Each end of a ball screw axis needs an elastic stop round the screw, inside the frame. All distances run inward from the frame's end face.

The chamber is 38 mm in bore with an 8 mm slot along its top; its first 6 mm are opened to 39. A cover's spigot fills it up to 5 mm and backs the stop, with a flat ring from 25 to 38 mm across. A 15 mm screw turns in the middle. The moving housing has a flat rim, 31 to 35 mm across at its narrower end, which stands at 45 mm when the working stroke ends. Contact should come 0.5 mm later. The carriage can then run on 16 mm before it meets anything else.

It may bring 43 kg at 0.5 m/s, besides about 0.7 kg of its own. The screw, 0.48 kg and 10 mm in lead, spins along with the buyer's motor. The stop must stay put without fasteners. 3,000 a year, two per axis.

The room fixes the length: 45 - 0.5 - 5 = 39.5 mm. All of it is elastic, because 6.1 J (5.46 J for 43.7 kg at 0.5 m/s, and 0.67 J for the screw, taken as a plain 15 mm rod at 50 turns a second) needs travel to keep the force down; over 5 mm the average is 1.2 kN. The motor's rotor, and its thrust if it still drives, come on top. Peak force is to be tested.

The section is constant, so it is extruded in TPU and sawn. Six lands measure 39.2 mm across and grip the 38 mm chamber by their 1.2 mm of squeeze. Between them the sleeve is flat, 36 mm across, which leaves room to swell when it is crushed; a full round could swell only inward, toward the screw.

The flats still cover the housing's 35 mm rim. The 24 mm bore stands 4.5 mm off the screw all round and reaches inside the 31 mm edge of the rim.

The part in build123d (millimetres):

```python
"""Stroke buffer. z = 0 lies on the cover's spigot, 5 mm inside the frame's end face, and z runs inward."""

from build123d import *

STROKE_START = 101  # from the cover's outer face to the carriage's middle, at the end of the working stroke
OVERRUN = 0.5  # from each end of the stroke to its buffer
DRIVE_COVER_T = 23
SPIGOT_L = 5
PROFILE_X = DRIVE_COVER_T
CHAMBER_D = 38
DRIVER_L = 66
STOP_D, STOP_FLATS, STOP_BORE = CHAMBER_D + 1.2, 36, 24
STOP_L = STROKE_START - OVERRUN - DRIVER_L / 2 - PROFILE_X - SPIGOT_L


def stroke_buffer_section():
    """A sleeve whose six lands grip the chamber; the flats between them leave it room to swell."""
    with BuildSketch() as section:
        Circle(STOP_D / 2)
        RegularPolygon(STOP_FLATS / 2, 6, major_radius=False, rotation=30, mode=Mode.INTERSECT)
        Circle(STOP_BORE / 2, mode=Mode.SUBTRACT)
    return section.sketch


with BuildPart() as buffer:
    extrude(stroke_buffer_section(), amount=STOP_L)

result = buffer.part
```
